- The moving table of a linear stage; samples are screwed to it. Datum: centre of its underside, y along travel, z up.
- Two guide rails hang from z 0 at x ±11.1 to ±15, 80 mm long. Their M1.6 screws stand at x ±13.2, y −35 to 35, pitch 10, and reach z 2.4.
- Two fixed rails pass below, tops at z 0, x ±6.5 to ±10.4; they must not touch.
- Alumina friction strip, 4 × 56 × 1, square corners, centred at (−3.3, 0), running face at z −0.1, pushed up with 9.7 N.
- Glass scale, 5 × 56 × 0.4, centred at (2.2, 10.5), lower face at z −0.1, parallel to travel.
- Payload: M2 screws on a 25 mm square, 20 N; up to 240 N pressed evenly, which spreads the hanging rails with 120 N at z −2.
- Top no higher than z 2.6.
- 0 to 55 °C, air or rough vacuum. Yearly need: 300.

A 2.6 mm plate of 6061-T6 is enough. With 240 N spread over the top, a 22 mm span between rails and 120 N spreading them, the thinnest section, 1.4 mm, sees about 35 MPa. The plate also gives the rail screws 2.4 mm of thread.

It is milled on both sides and anodised. Rail seats, channels and strip recess are cut last, in one set-up, so they lie parallel.

Two channels 0.3 mm deep clear the fixed rails. The wider one also seats the scale, and its shoulder at x −0.3 lines the glass up with the travel. The strip's recess is 0.9 deep, leaving the running face 0.1 proud. It is 60 mm long, so the strip's square corners clear its round ends.

Grooves 0.1 mm deep under strip and scale set the thickness of a flexible glue, as both grow less than aluminium.

Sixteen M2 threads include the 25 mm square. Screws may enter 2.2 mm, since only 2.3 mm of plate lies over the fixed rails. The top has 0.9 mm side chamfers and shallow round reliefs.

CAD program (build123d, mm):

```python
"""Carriage."""

from build123d import *

WIDTH, LENGTH, HEIGHT = 30, 80, 9.5
M16 = 1.6
M2 = 2
STEP = 0.3  # running room over and under the rails
RAIL_H = 4
RAIL_HOLE_X, RAIL_PITCH, RAIL_HOLES = 1.8, 10, 8
RAIL_YS = [(i - (RAIL_HOLES - 1) / 2) * RAIL_PITCH for i in range(RAIL_HOLES)]
SEAT_Z = 2.9
OUTER_HOLES = [(s * (WIDTH / 2 - RAIL_HOLE_X), y) for s in (-1, 1) for y in RAIL_YS]
CORNERS = [(-1, -1), (1, -1), (1, 1), (-1, 1)]
GRID = 25
BAY_W = 11
CARRIAGE_Z = SEAT_Z + RAIL_H
CARRIAGE_T, BEVEL = HEIGHT - CARRIAGE_Z, 0.9
CHANNELS = [(-11, -6.3), (-0.3, 11)]  # from x to x
DISH_D, DISH_DEPTH, DISH_AT, END_DISH_AT = 20, 0.2, 18, 43  # the relief at the far end mirrors the near one
DISHES = [(s * x, s * y) for x, y in ((0, DISH_AT), (DISH_AT, 0), (0, END_DISH_AT)) for s in (-1, 1)]
PAYLOAD_GRIDS = [(7.5, 7.5), (10, 10), (GRID / 2, GRID / 2), (10, 30)]  # M2 x 0.4 threads; screws may enter 2.2 at most
PAYLOAD_HOLES = [(i * x, j * y) for x, y in PAYLOAD_GRIDS for i, j in CORNERS]
GLUE_W, GLUE_L, GLUE_T = 3.2, 58, 0.1  # grooves that set the bond line of strip and scale
PAD_X = -3.3
RECESS_W, RECESS_L, RECESS_DEPTH = 4.1, 60, 0.9
BOARD_W = 10.4
BOARD_Y = 13.5
BOARD_X = (BOARD_W - BAY_W) / 2  # middle of the encoder board fixed below; the scale is centred over its sensor
SENSOR_AT = (2.5, -3)
SCALE_AT = (BOARD_X + SENSOR_AT[0], BOARD_Y + SENSOR_AT[1])
GLUE_GROOVES = [((PAD_X, 0), RECESS_DEPTH + GLUE_T), (SCALE_AT, STEP + GLUE_T)]  # middle, depth
UP = (Align.CENTER, Align.CENTER, Align.MIN)

with BuildPart() as carriage:
    Box(WIDTH, LENGTH, CARRIAGE_T, align=UP)
    chamfer(carriage.edges().filter_by(Axis.Y).group_by(Axis.Z)[-1], BEVEL)
    with BuildSketch():
        for left, right in CHANNELS:
            with Locations(((left + right) / 2, 0)):
                Rectangle(right - left, LENGTH)
    extrude(amount=STEP, mode=Mode.SUBTRACT)
    with BuildSketch(), Locations((PAD_X, 0)):
        SlotOverall(RECESS_L, RECESS_W, rotation=90)
    extrude(amount=RECESS_DEPTH, mode=Mode.SUBTRACT)
    for middle, depth in GLUE_GROOVES:
        with BuildSketch(), Locations(middle):
            SlotOverall(GLUE_L, GLUE_W, rotation=90)
        extrude(amount=depth, mode=Mode.SUBTRACT)
    with BuildSketch(Plane.XY.offset(CARRIAGE_T)), Locations(DISHES):
        Circle(DISH_D / 2)
    extrude(amount=-DISH_DEPTH, mode=Mode.SUBTRACT)
    for d, places in ((M16, OUTER_HOLES), (M2, PAYLOAD_HOLES)):
        with Locations(places):
            Hole(d / 2)

result = carriage.part
```
